This gear stands still on a robot's base while the robot's pinion walks round it and turns the waist. Peak torque is 900 N·m, in both directions, in oil.

Heights count from the top face of the waist bearing.
- Pinion: module 2, 12 teeth, 25°, shift +0.25, centre distance 117 mm, teeth from 4 to 39 mm. The pair needs 105 teeth here.
- Bearing inner ring: 70 mm bore, eight evenly spaced 9 mm holes on a 90 mm circle, with an 8 mm dowel hole in every second gap between them.
- The outer ring turns. Its eight screw heads, 13 mm across and 8 mm high, travel on a 148 mm circle.
- M8 screws come up through the inner ring into a tapped ring, 107 mm outside and 13 mm thick, which must lie flush in the wheel's top.
- A 52 mm standpipe passes through the middle.

The case is 224 mm across. Teeth cannot be ground after hardening. 1,500 a year.

At 900 N·m the teeth carry 900/0.105 = 8.6 kN, so the wheel is case-hardened 16MnCr5, forged, turned and hobbed. The teeth are 30 mm wide, from 7 to 37 mm, inside the pinion's width at both ends. A shift of −0.25 matches the pinion, and the tip circle is 213 mm.

The turning screw heads reach 8 mm, higher than the rim's underside. An 8 mm deep recess forged into that face lets them pass with 7 mm to spare. The same recess on top saves weight and leaves a 14 mm web.

Hard steel is a poor place for threads, so the eight screws pass through 9 mm holes into the tapped ring, which lies in a 108 mm seat. Four 8 mm dowels carry the torque: 900/0.045/4 = 5 kN each. Their holes and the 69.99 mm pilot are ground after hardening, which restores their position. The 56 mm bore clears the standpipe by 2 mm all round.

CAD program (CadQuery, mm):

```python
"""Waist wheel. The top face of the waist bearing lies at z = -66."""

import math
import cadquery as cq


def polar(radius, angle):
    return (radius * math.cos(math.radians(angle)), radius * math.sin(math.radians(angle)))


SLIDE = 0.01  # off the ground pilot, which slides into the bearing's bore
LEAD_IN = 0.5
BACKLASH = {0.8: 0.05, 1: 0.06, 1.4: 0.06, 2: 0.08}  # of a mesh, by its module; half comes off each wheel
CLEAR = {3: 3.4, 4: 4.5, 5: 5.5, 6: 6.6, 8: 9, 10: 11}
WHEEL_START, WHEEL_END = -59, -29
OUTPUT_WHEEL = (2, 105, -0.25, WHEEL_START, WHEEL_END, 25)  # module, teeth, shift, start, end, angle

WAIST_BORE, NUT_SEAT = 56, 108
PILOT, HUB = 70 - SLIDE, 112
WAIST_START, WAIST_FACE, NUT_RING_START = -71, -66, -42
WEB = (64, 92, 8)  # recess in each face of an output wheel: from radius, to radius, deep


def revolved(corners):
    """A section turned about z (corners are radius, z)."""
    return cq.Workplane("XZ").polyline(corners).close().revolve(360, (0, 0, 0), (0, 1, 0))


def involute(angle):
    return math.tan(angle) - angle


def hob(gear):
    """A disc with involute teeth; one stands on +x."""
    m, z, shift, start, end, pressure_angle = gear
    alpha = math.radians(pressure_angle)
    base, root, top = m * z / 2 * math.cos(alpha), m * (z / 2 - 1.25 + shift), m * (z + 2 + 2 * shift) / 2
    half = (m * (math.pi / 2 + 2 * shift * math.tan(alpha)) - BACKLASH[m] / 2) / (m * z) + involute(alpha)
    flank = [(r, math.degrees(half - involute(math.acos(base / r)))) for r in (root + (top - root) * share for share in (0, 0.62, 1))]
    profile = cq.Workplane("XY", origin=(0, 0, start))
    for k in range(z):
        middle = 360 * k / z
        rising = [polar(r, middle - angle) for r, angle in flank]
        falling = [polar(r, middle + angle) for r, angle in reversed(flank)]
        profile = profile.lineTo(*rising[0]) if k else profile.moveTo(*rising[0])
        profile = profile.threePointArc(*rising[1:]).lineTo(*falling[0]).threePointArc(*falling[1:])
    return profile.close().extrude(end - start)


def web_recess():
    """Forged into both faces of an output wheel."""
    inner, outer, deep = WEB
    face = WHEEL_START
    section = [(inner - 2, face - 4), (inner + 2, face + deep), (outer - 2, face + deep), (outer + 2, face - 4)]
    return revolved(section).faces(">Z").edges().fillet(4)


hub = revolved([
    (0, WAIST_START),
    (PILOT / 2 - LEAD_IN, WAIST_START),
    (PILOT / 2, WAIST_START + LEAD_IN),
    (PILOT / 2, WAIST_FACE),
    (HUB / 2 - LEAD_IN, WAIST_FACE),
    (HUB / 2, WAIST_FACE + LEAD_IN),
    (HUB / 2, WHEEL_START),
    (0, WHEEL_START),
])

bore = revolved([
    (0, WAIST_START),
    (WAIST_BORE / 2 + LEAD_IN, WAIST_START),
    (WAIST_BORE / 2, WAIST_START + LEAD_IN),
    (WAIST_BORE / 2, NUT_RING_START - LEAD_IN),
    (WAIST_BORE / 2 + LEAD_IN, NUT_RING_START),
    (NUT_SEAT / 2, NUT_RING_START),
    (NUT_SEAT / 2, WHEEL_END - LEAD_IN),
    (NUT_SEAT / 2 + LEAD_IN, WHEEL_END),
    (0, WHEEL_END),
])

recess = web_recess()
middle = (WHEEL_START + WHEEL_END) / 2

flange = cq.Workplane("XY", origin=(0, 0, WAIST_FACE))
ring_screws = flange.polarArray(45, 22.5, 360, 8).circle(CLEAR[8] / 2).extrude(NUT_RING_START - WAIST_FACE)
ring_dowels = flange.polarArray(45, 0, 360, 4).circle(8 / 2).extrude(NUT_RING_START - WAIST_FACE)

wheel = (
    hob(OUTPUT_WHEEL)
    .union(hub)
    .cut(bore)
    .cut(recess)
    .cut(recess.mirror("XY", (0, 0, middle)))
    .cut(ring_screws)
    .cut(ring_dowels)
)

result = wheel
```
